Design the stator core of a three-phase brushless fan motor. It stands still while six magnet poles turn round it at 2,000 rpm. Measure from the motor's axis and the shoulder the core sits on.

- Bearing tube: 35.94 mm across, with a knurled band of 36.06 mm from 9 to 25 mm. Bearings sit inside it at -6 to 2 and 37 to 45 mm and mustn't be pinched. A 6 mm keyway, its floor 16.5 mm from the axis, runs to the tube's end at 47 mm. One tooth must stand over it.
- Magnets: 42.7 mm inner radius, from -5 to 53 mm; air gap 0.7 mm.
- Winding: three coils a phase, each of two layers of 11 turns, 1.2 mm over the enamel and 2.5 mm deep in all. Linings take 1.35 mm. The needle needs 3 mm slot mouths and a 2.4 mm lane between coils.

Expect 0.5 mWb a tooth, 1.9 N·m at starting and 130 °C. Yearly need: 20,000.

Three coils in each of three phases make nine teeth. The field alternates at 2,000/60 × 3 = 100 Hz, so I build the core from 100 stamped sheets of 0.5 mm M400-50A, which limits eddy currents.

A tooth 7 mm wide and 50 mm long carries 0.5 mWb at 0.0005/(0.007 × 0.05) = 1.43 T, short of saturation. Neighbouring teeth are 120° apart in phase, so the yoke carries 1/√3 of a tooth's flux and needs 4.0 mm. It has at least 4.7 mm.

The slots are 15.9 mm deep: 11 × 1.2 mm of wire and two linings. Their floors lie 22.4 mm from the axis, which leaves the needle its lane. Wide shoes gather the magnets' flux and leave 3 mm mouths.

The 36 mm bore grips only the knurled band, by 0.06 mm, and clears the tube over the bearings. A 5.92 mm tongue in line with a tooth sets the angle. If the press fit slipped, the tongue would take the starting torque: 1.9/0.0174 = 109 N on about 0.7 × 46 mm, or 3.4 MPa.

The model, in CadQuery:

```python
"""Stator stack."""

from math import cos, radians, sin
import cadquery as cq

TUBE_R = 18
KEYWAY_W, KEYWAY_X, KEYWAY_PLAY = 6, 16.5, 0.08  # a tongue of the stack sets the stator's angle
TEETH = 9
STACK_R = 42
STACK_L = 50
TOOTH_W, YOKE_X, SHOE_X, SLOT_MOUTH = 7, 22.4, 38.3, 3


def polar(r, angle):
    return r * cos(radians(angle)), r * sin(radians(angle))


TOOTH_PITCH = 360 / TEETH


def slot(inset):
    """The winding slot between the first two teeth, less a lining."""
    half, y = TOOTH_PITCH / 2, TOOTH_W / 2 + inset
    side = [(YOKE_X + inset, y), (SHOE_X - inset, y)]
    root, mouth = (polar(u / cos(radians(half)), half) for u, v in side)
    c, s = polar(1, TOOTH_PITCH)
    other = [(u * c + v * s, u * s - v * c) for u, v in side[::-1]]
    return cq.Workplane("XY").polyline([root, *side, mouth, *other]).close()


tongue = (
    cq.Workplane("XY", origin=(KEYWAY_X + 0.2, 0, 0))
    .box(3, KEYWAY_W - KEYWAY_PLAY, STACK_L, centered=(False, True, False))
    .edges("|Z")
    .fillet(0.3)
)

stack = cq.Workplane("XY").circle(STACK_R).circle(TUBE_R).extrude(STACK_L).union(tongue)

winding_slot = slot(0).extrude(STACK_L)
for i in range(TEETH):
    stack = stack.cut(winding_slot.rotate((0, 0, 0), (0, 0, 1), i * TOOTH_PITCH))

mouths = (
    cq.Workplane("XY")
    .polarArray(STACK_R, TOOTH_PITCH / 2, 360, TEETH)
    .rect(10, SLOT_MOUTH)
    .extrude(STACK_L)
)

result = stack.cut(mouths)
```
